- Back of a C-shaped hitch frame: it joins a lower and an upper bearing plate and bolts to a post on the robot.
- Datum: the hitch axis at the lower plate's top face; forward is positive.
- The upper plate's underside must be at 69, parallel to the lower plate.
- Two shoulder screws of 10 mm, 70 forward and 32 either side, run through both plates and this part. They keep the bearings in line.
- Post: its rear face, 60 wide with corners of radius 5, is 80 forward. Four M8 × 55 bolts pass through its 40 mm depth, at ±15 and heights 17 and 52.
- Rubber stops reach 50 forward.
- 280 N of trailer pull, and 240 N m about the vertical at the stops.
- One a year, indoors.

Bearing alignment rests on this block's end faces and its two long holes. It is milled from solid 7075 to 90 × 69 × 20, and the 10 mm holes are drilled and reamed through its height while it stands in the vise.

The 20 mm thickness fills 60 to 80 forward. That leaves 10 to the rubber stops and 5 mm of metal on each side of the reamed holes. The same thickness gives the M8 bolts, which stand 15 out of the post, a full thread without nuts on the hitch side.

At the stops, 240 N m over the 64 mm between the shoulder screws is 3.75 kN on each, or 48 MPa in shear. On the post the block pries about one edge of the flat, and the far bolts see about 2.8 kN each, well below their preload. The width of 90 leaves 8 mm beside each reamed hole.

CAD program (build123d, mm):

```python
"""Hitch upright. Lying flat: x across the robot, y up from the lower plate's top face, z forward from the block's rear face, which is 60 forward of the hitch axis."""

from build123d import *

UP = (0, 0, 1)
LEFT = (0, 1, 0)


def grid(xs, ys, *z):
    return [(x, y, *z) for x in xs for y in ys]


def pair(half):
    return (-half, half)


HITCH_LOW = 58
HITCH_PLATE_T = 15
HITCH_GAP = 69
HITCH_FLOOR = HITCH_LOW + HITCH_PLATE_T
UPRIGHT_W = 90
UPRIGHT_T = 20
UPRIGHT_BOLTS = grid(pair(15), (90, 125))
FIT_BOLT_Y = 32
FIT_BOLT_D = 10
STANDING = (Align.CENTER, Align.CENTER, Align.MIN)
HANGING = (Align.CENTER, Align.CENTER, Align.MAX)
CUT = Mode.SUBTRACT


def facing(at, way):
    """A place whose z axis points along way."""
    return Location(Plane(origin=at, z_dir=way))


def block(xs, ys, zs, mode=Mode.ADD):
    with Locations((xs[0], ys[0], zs[0])):
        Box(xs[1] - xs[0], ys[1] - ys[0], zs[1] - zs[0], align=Align.MIN, mode=mode)


def disc(d, z0, z1, at=((0, 0),), mode=Mode.ADD):
    with Locations(*[(x, y, z0) for x, y in at]):
        Cylinder(d / 2, z1 - z0, align=STANDING, mode=mode)


def drill(d, depth, points, way=UP):
    """Holes that enter the face which looks along way."""
    with Locations(*[facing(p, way) for p in points]):
        Cylinder(d / 2, depth, align=HANGING, mode=CUT)


def moved(points, by, *z):
    return [(x + by[0], y + by[1], *z) for x, y, *_ in points]


with BuildPart() as part:
    block(pair(UPRIGHT_W / 2), (0, HITCH_GAP), (0, UPRIGHT_T))
    disc(8, 0, UPRIGHT_T, moved(UPRIGHT_BOLTS, (0, -HITCH_FLOOR)), CUT)
    drill(FIT_BOLT_D, HITCH_GAP, grid(pair(FIT_BOLT_Y), (HITCH_GAP,), UPRIGHT_T / 2), LEFT)

result = part.part
```
